Job: keep a clockwork train from racing when its spring is fully wound, by braking a toothed wheel.

- Pivot: a sleeve 3.1 mm in diameter, between a shoulder at z 1.6 and a wall at z 6.8. The sleeve itself turns.
- Wheel: nylon, 7 evenly spaced teeth, tip radius 3.3 mm, gaps down to 2.2 mm radius, z 0.8 to 6.0. Its axis is 7.6 mm from the pivot.
- A roller 6 mm across turns 6.8 mm from the pivot, nearly square to the line to the wheel.
- Braking should rise steeply with speed and almost vanish at a crawl; the wheel must start by itself in either sense.
- Wheel torque: up to 2.2 N mm. Speed: about 920 rpm in mid-run, more when fully wound.
- No adjustment at assembly. 60,000 a year.

The wheel should spend its surplus on throwing a mass to and fro, because that drag grows with the square of the speed. The mass has to fit in a small space, so the pallet is die-cast in zinc, which is several times as dense as plastic.

It is an anchor with two like noses that reach round the wheel. They span 2.5 tooth pitches, about 129 degrees, so one rides on a tooth while the other dips into a gap. Flanks at 45 degrees let the wheel push the noses out in either sense. At 920 rpm the seven teeth give about 107 swings a second.

The pallet is 4.6 mm wide and uses most of the 5.2 mm between shoulder and wall. That width sets its inertia, and so the speed; it is to be tested on samples. The bore is 3.2 mm at the middle plane, where the mould parts, and opens toward both ends with the draft.

The model, in CadQuery:

```python
"""Governor pallet. An anchor with two like noses, which the escape wheel throws to and fro in either sense; the wheel lies toward +x."""

from math import atan2, cos, degrees, dist, radians, sin
import cadquery as cq


def polar(radius, angle, about=(0, 0)):
    return (about[0] + radius * cos(radians(angle)), about[1] + radius * sin(radians(angle)))


def bearing(a, b):
    return degrees(atan2(b[1] - a[1], b[0] - a[0]))


class Gear:
    """Involute teeth at 20 degrees."""

    def __init__(self, module, teeth):
        self.module = module
        self.teeth = teeth

    @property
    def pitch_r(self):
        return self.module * self.teeth / 2


def centres(a, b):
    return a.pitch_r + b.pitch_r


TRANSFER_PINION = Gear(0.4, 14)  # the wheel's 7 teeth are every other one of these 14
SPARK_IDLER = Gear(0.4, 24)
HOLE_PLAY = 0.1  # of the bore on the sleeve, in diameter
CAST_DRAFT = 1.0
SLEEVE_D = 3.1
ESCAPE_TEETH = TRANSFER_PINION.teeth // 2
PALLET_Z = (1.8, 6.4)
PALLET_EYE_D = 4.8
PALLET_SPAN = 2.5 * 360 / ESCAPE_TEETH  # one nose rides a tooth while the other dips into a gap
PALLET_NOSE_AT, PALLET_BACK_AT = 2.95, 5.4  # from the wheel's axis, in mid swing
PALLET_FLANK, PALLET_FLANK_ANGLE, PALLET_NOSE_R = 1.7, 45, 0.2
PALLET_CORNER_R, PALLET_NECK_R = 0.4, 2.0

wheel, middle = (centres(TRANSFER_PINION, SPARK_IDLER), 0), sum(PALLET_Z) / 2
nose_angle = 180 - PALLET_SPAN / 2
nose = polar(PALLET_NOSE_AT, nose_angle, wheel)
heel, toe = (polar(PALLET_FLANK, nose_angle + side * PALLET_FLANK_ANGLE, nose) for side in (1, -1))
back = polar(PALLET_BACK_AT, bearing(wheel, toe), wheel)

outline = (
    cq.Workplane("XY")
    .moveTo(*heel)
    .lineTo(*nose)
    .lineTo(*toe)
    .lineTo(*back)
    .threePointArc(polar(dist(wheel, back), 180, wheel), (back[0], -back[1]))
    .lineTo(toe[0], -toe[1])
    .lineTo(nose[0], -nose[1])
    .lineTo(heel[0], -heel[1])
    .threePointArc(polar(dist(wheel, heel), 180, wheel), heel)
    .close()
)
side_view = cq.Sketch().face(outline.val()).circle(PALLET_EYE_D / 2).clean()
for radius, *corners in ((PALLET_NOSE_R, nose), (PALLET_CORNER_R, heel, toe, back)):
    side_view = (
        side_view.vertices()
        .filter(lambda v: any(dist((v.X, abs(v.Y)), corner) < 0.01 for corner in corners))
        .fillet(radius)
        .reset()
    )
side_view = side_view.vertices().filter(lambda v: 0 < v.X < PALLET_EYE_D / 2).fillet(PALLET_NECK_R).reset()

half_height = PALLET_Z[1] - middle
bore = (
    cq.Workplane("XY", origin=(0, 0, middle))
    .circle((SLEEVE_D + HOLE_PLAY) / 2)
    .extrude(half_height, taper=-CAST_DRAFT)
)
pallet = (
    cq.Workplane("XY", origin=(0, 0, middle))
    .placeSketch(side_view)
    .extrude(half_height, taper=CAST_DRAFT)
    .cut(bore)
    .mirror("XY", (0, 0, middle), union=True)
)

result = pallet
```
